- Inlet in a robot's back, where a dock's nozzle enters by itself to fill the water tank.
- Datum: outer face of the shell; depth runs inward.
- Shell: 3 mm plastic wall with a 34 mm hole. It leans 5 degrees there, top forward. In the dock the robot's rear wheels stand 12 mm higher than its caster, 454 mm ahead, which adds 1.5 degrees; the nozzle comes in level. The port goes in from outside with its hose already attached.
- Nozzle: nose 10 mm across, widening over 6 mm to a 15 mm body. It arrives up to 10 mm off centre in any direction, and stops with its tip about 20 mm deep.
- The nozzle is fixed to the dock. The robot's tail rolls sideways on omni wheels, and the charging bay above the port swings it into line. The charging jaws take no more than 3 mm of error in height, so the robot must stand that true to dock at all.
- Hose connector at the inner end: 12 mm barb, 13 mm long, 9 mm bore.
- Water at 4 L/min and low pressure; several dockings a day.
- No spray may enter the shell round the port.
- 2,000 a year.

The nozzle may come 10 mm off centre, and its nose is 5 mm in radius, so the mouth must be 15 mm in radius. From there a funnel narrows to 14.4 mm across at 11 mm depth. Rubber lets one piece guide, give way and seal, so I press it in EPDM. It can't take up the whole 10 mm: the nozzle's body would then reach 17.5 mm from the port's axis, and the hole ends at 17 mm. Sideways, the robot's tail must roll into line as it backs in. In height the rubber has to give by up to 3 mm; whether the grip still seals then, with the nozzle 6.5 degrees aslant, must be tried on the first mouldings.

The bore beyond is smaller than the 15 mm body by about 0.3 mm on the radius. With the tip 20 mm deep, some 4 mm of its length is gripped. That is enough for low pressure, but it depends on the robot docking fully.

A 40 mm flange, 2 mm thick, covers the hole's edge and gives the bond its area. The neck is 33.8 mm, and everything behind it is slimmer, so the port passes through the hole from outside.

The inner end is stretched over the connector's barb. A 9 mm lip at 29 mm depth stops it and matches its bore.

CAD program (CadQuery, mm):

```python
"""Fill port. A rubber funnel, bonded into the rear shell from outside with its hose on; it finds the dock's nozzle from 10 to any side, and grips it.
z = 0 is the shell's outer face, and z points out of the robot, so depths are negative."""

import cadquery as cq


def turned(profile):
    """The solid of a half section (radius, z) about z."""
    return cq.Workplane("XZ").polyline(profile).close().revolve(360, (0, 0), (0, 1))


FILL_HOLE, FILL_L = 34, 42

neck = FILL_HOLE / 2 - 0.1
port = turned([(15, 2), (20, 2), (20, 0), (neck, 0), (neck, -3), (11, -14), (9, -FILL_L), (5.8, -FILL_L), (5.6, -29), (4.5, -29), (4.5, -26), (7, -26), (7.2, -11)])

result = port
```
